Between two decks of a small robot, this pillar holds the upper deck up at the front, and also holds it down without a screw, since the deck is fixed only by two screws at its rear. Take the middle of the pillar's front face, on the lower deck's upper side, as datum. The lower deck is 4 mm thick and has a slot 22.4 × 6.4 mm starting 0.2 mm ahead of the datum, and a hole for an M3 screw from below, 10 mm behind it. The upper deck is 6 mm thick with its underside 42 mm up; its slot is 22.4 mm wide and runs from 1.7 mm ahead to 6.2 mm behind. That deck is lowered 1.5 mm too far back, then slid forward. A cable passes 21 mm behind the datum. The pillar may take a hand's whole 150 N downward, or the robot's 13 N when it is lifted by the deck. Twenty are made a year, for indoor use.

The deck's slide suggests a hook: a neck 6 mm deep passes through the slot, and a lip on top reaches 1.5 mm further back. Once the deck is forward, the lip covers 1.3 mm of its edge, with 0.4 mm of play in height.

The body is 30 × 14 mm, so it has shoulders to stand on one deck and carry the other. 150 N on the 250 mm² or so that bear outside the slots is about 0.6 MPa. Below, a tenon 22 × 6 mm keys the pillar against turning, so one M3 screw into a heat-set insert is enough.

It is printed in ABS, lying on its front face. Body, tenon and hook share that flat face, and the layers run along the tenon and neck. Printed upright, the neck would take the lift across its layers, where a print is weakest. Both ends have 0.8 mm chamfers to find their slots.

CAD program (CadQuery, mm):

```python
"""Front pillar. Origin: the middle of its front face, on the lower deck (MIDDLE in the names below). The upper deck (TOP) slides under the lip of its head."""

import cadquery as cq

PLAY = 0.2  # a side, between printed pieces
LEAD = 0.4  # lead-in and edge break
INSERT_L = {2: 4, 2.5: 4, 3: 6, 4: 6}  # heat-set inserts, d + 1 across
INSERT_ROOM = 2  # under an insert
DECK_T = 4
MIDDLE_Z = 61
TOP_Z = 107
TOP_T = 6
MIDDLE_FACE = MIDDLE_Z + DECK_T
PILLAR_W, PILLAR_DEPTH, PILLAR_Y, PILLAR_R = 30, 14, -82, 4  # Y: its front face, from the robot's axis, as is the screw's Y; the pillar itself is drawn with this face at 0
PILLAR_H = TOP_Z - MIDDLE_FACE
PILLAR_SCREW_Y = -72
TENON_W, TENON_T, TENON_DROP = 22, 6, 10
HOOK_H, HOOK_LIP = 5, 1.5


def insert_hole(d):
    return cq.Workplane("XY").circle((d + 1) / 2).extrude(INSERT_L[d] + INSERT_ROOM)


crown = PILLAR_H + TOP_T + HOOK_H
lip = PILLAR_H + TOP_T + 2 * PLAY
tenon = (
    cq.Workplane("YZ")
    .polyline([(0, -TENON_DROP), (TENON_T, -TENON_DROP), (TENON_T, lip), (TENON_T + HOOK_LIP, lip), (TENON_T + HOOK_LIP, crown), (0, crown)])
    .close()
    .extrude(TENON_W / 2, both=True)
)
pillar = (
    cq.Workplane("XY")
    .center(0, PILLAR_DEPTH / 2)
    .rect(PILLAR_W, PILLAR_DEPTH)
    .extrude(PILLAR_H)
    .edges("|Z")
    .fillet(PILLAR_R - 0.1)
    .union(tenon)
    .faces("<Z or >Z")
    .edges()
    .chamfer(2 * LEAD)
    .cut(insert_hole(3).translate((0, PILLAR_SCREW_Y - PILLAR_Y, 0)))
)

result = pillar
```
